- Anchors the fixed pin on which two servo gears turn, and bears the lower gear's end thrust.
- Datum: housing deck on the pin's axis, z up, mm.
- Seat in the aluminium deck: 3.5 bore with a 0.15 lead-in, open from above. A motor lies under part of it, at z -1.9, and must not be touched.
- Pin: hardened dowel, 2.5 h6, held tight, lower end at z -1.6.
- Gear: hardened steel, lower face at z 0.2, hub 4.2 across, up to 3,470 rpm in grease.
- Side load from the pin: about 350 N at stall.
- One per servo, 3,000 a year.

The gear's hard face rubs here at speed, so the bush is phosphor bronze rather than the deck's own aluminium. A flange 4.5 mm across and 0.2 mm thick covers the gear's hub and sets its height.

The body is 1.6 mm long, which ends 0.3 mm above the motor. It is 3.52 mm across for a 0.02 mm press in the seat. The bore is reamed to 2.49 mm and closes by about another 0.01 mm as the bush goes in, so the pin stays tight.

The side load spreads over 3.5 x 1.15 mm of full seat, about 87 MPa, which aluminium carries. Chamfers at the foot and bore start both presses. It is turned and reamed from bar.

The model, in CadQuery:

```python
"""Centre bush."""

import cadquery as cq

LEAD_IN, SMALL_LEAD_IN = 0.3, 0.15  # the small one on short seats and thin walls, whose mates have the large one
CENTRE_PIN_D = 2.5
PIN_PRESS = 0.01
CENTRE_BUSH = (3.5, CENTRE_PIN_D - PIN_PRESS, 4.5)
BUSH_PRESS, BUSH_L, FLANGE_T = 0.02, 1.6, 0.2
seat, bore, flange = CENTRE_BUSH

bush = (
    cq.Workplane("XY")
    .circle((seat + BUSH_PRESS) / 2)
    .extrude(-BUSH_L)
    .faces("<Z")
    .edges()
    .chamfer(LEAD_IN)
    .faces(">Z")
    .workplane()
    .circle(flange / 2)
    .extrude(FLANGE_T)
    .faces(">Z")
    .workplane()
    .cskHole(bore, bore + 2 * SMALL_LEAD_IN, 90)
)

result = bush
```
